- Carries the drive from a belt pulley to the wave generator of a robot's elbow reducer.
- Along the shaft, from the generator's inner face:
  - generator, bore 11, 4 mm key: 0 to 11
  - spacer ring, bore 12: 11 to 12.5
  - bearing 12 × 24 × 6: 12.5 to 18.5
  - lip seal for a 15 mm shaft: 20.5 to 27.5
  - bearing 12 × 28 × 8: 29 to 37
  - pulley, bore 11, 4 mm key: 37 to 48.5
- Generator and pulley are each clamped endwise and come off for service.
- Torque 1.6 N m peak; belt pull 120 N, at 43.5; up to 5,400 rpm, three shifts.
- Grease on the generator's side of the seal, dry on the other.
- 4,000 a year.

Strength isn't the problem: 1.6 N m on the 8.5 mm that a keyway leaves is about 13 MPa of shear. Wear under the seal and true running are. I turn the shaft from quenched and tempered 42CrMo4, harden the seal track, and grind the seats.

The diameters step up to the middle and down again: 10.98, 12.01, 15, 12.01, 10.98. Both bearings therefore go on from their own end, against the 15 mm collar, and that collar is also the seal's track. The 12.01 mm journals are a light press.

The collar can't lead the seal on by itself. The seal comes from the pulley's end, where the collar's 0.3 mm chamfer starts at 14.4 mm, and its free lip is only about 14 mm, so it would catch there and fold. A longer chamfer, from 13 mm, would lead it, but the bearing there needs a shoulder of at least 14 mm. I therefore have the seal greased and pushed on over a smooth sleeve, tapered from 13 to 15.1 mm, that slips over the journal and butts against the collar. The sleeve comes off before the bearing goes on.

The shaft is 47.5 mm long, 0.5 mm short of the hubs at each end. An M4 screw and washer in each end then clamp the hub, not the shaft. Keyways 2.5 mm deep sit close to both ends.

The belt pulls 10.5 mm outside the outer bearing's centre, and the bearings are 17.5 mm apart. The outer one takes 120 × 28 / 17.5 = 192 N.

The model, in FreeCAD:

```python
"""J3 input shaft, along z. The generator's inner face, from which the brief measures, lies at z = 47."""

import math
import FreeCAD as App
import Part
from FreeCAD import Vector

GRIP = 0.012
PITCH = {4: 0.7}
KEY_WIDTH, KEY_LENGTH, KEY_SUNK, KEY_SCREW = 4, 8, 2.5, 4  # DIN 6885 key of the 11 mm shaft, with its end screw
END_GAP = 0.5  # a shaft ends so far inside its hub, so that the end screw clamps
MOTOR_SHOULDER, MOTOR_END = 14, 25
REDUCER_CAM = (4, 15)
BEARING = {"6001": (12, 28, 8), "6901": (12, 24, 6)}
JOURNAL = 0.01
SEAL = {"Input": (15, 26, 7)}
J3_INPUT_Y = 62
CHEEK_WALL = 70
J3_SPACER = (12, 15, 1.5)


def rise(run, angle):
    return run * math.tan(math.radians(angle))


def section(points):
    """Half the section of a round piece, from (diameter, z), to revolve about Z."""
    corners = [Vector(d / 2, 0, z) for d, z in points]
    return Part.Face(Part.makePolygon(corners + corners[:1]))


def turned(points):
    return section(points).revolve(Vector(0, 0, 0), Vector(0, 0, 1), 360)


def tap_drill(d, depth):
    """Diameter and depth of the hole under a thread."""
    return round(d - PITCH[d], 2), depth + 2 * PITCH[d]


def steps(start, *lengths):
    """A stepped contour from (diameter, z at its end), with a lead-in chamfer on each outer corner."""
    points = []
    for k, (d, end) in enumerate(lengths):
        for z, inward, other in ((start, 1, k - 1), (end, -1, k + 1)):
            proud = not 0 <= other < len(lengths) or d - lengths[other][0] > 1
            points += [(d - 0.6, z), (d, z + inward * 0.3)][::inward] if proud else [(d, z)]
        start = end
    return points


def key_z(end, way):
    """The middle of the key near a shaft's end; way points out of that end."""
    return end - way * (KEY_LENGTH / 2 + 1)


def keyway(d, z):
    x, r = d / 2, (KEY_WIDTH - GRIP) / 2
    low, high = z - KEY_LENGTH / 2 + r, z + KEY_LENGTH / 2 - r
    a, b = Vector(x, -r, low), Vector(x, -r, high)
    c, e = Vector(x, r, high), Vector(x, r, low)
    outline = Part.Wire([
        Part.LineSegment(a, b).toShape(),
        Part.Arc(b, Vector(x, 0, high + r), c).toShape(),
        Part.LineSegment(c, e).toShape(),
        Part.Arc(e, Vector(x, 0, low - r), a).toShape(),
    ])
    return Part.Face(outline).extrude(Vector(-KEY_SUNK, 0, 0))


def end_thread(end, way):
    thread = 2 * KEY_SCREW + 2
    d, depth = tap_drill(KEY_SCREW, thread)
    points = [(0, 0), (KEY_SCREW, 0), (KEY_SCREW, thread), (d, thread), (d, depth), (0, depth + rise(d / 2, 20))]
    return turned([(diameter, end - way * z) for diameter, z in points])


J3_PULLEY_Y = CHEEK_WALL + MOTOR_SHOULDER
J3_BEARING_Y = J3_INPUT_Y - REDUCER_CAM[0] + J3_SPACER[2]
J3_COLLAR_Y = (J3_BEARING_Y + BEARING["6901"][2], J3_PULLEY_Y - BEARING["6001"][2])
J3_SHAFT_ENDS = (J3_INPUT_Y - REDUCER_CAM[1] + END_GAP, CHEEK_WALL + MOTOR_END)
# The collar's ends are the bearings' shoulders, so their chamfers stay small, and the seal goes on over a tapered sleeve
outside = steps(
    J3_SHAFT_ENDS[0],
    (10.98, J3_BEARING_Y - J3_SPACER[2] + 0.3),
    (12 + JOURNAL, J3_COLLAR_Y[0]),
    (SEAL["Input"][0], J3_COLLAR_Y[1]),
    (12 + JOURNAL, J3_PULLEY_Y - 0.3),
    (10.98, J3_SHAFT_ENDS[1]),
)

part = turned([*outside, (0, J3_SHAFT_ENDS[1]), (0, J3_SHAFT_ENDS[0])])
for end, way in zip(J3_SHAFT_ENDS, (-1, 1)):
    part = part.cut(keyway(11, key_z(end, way)))
    part = part.cut(end_thread(end, way))

result = part
Part.show(result)
```
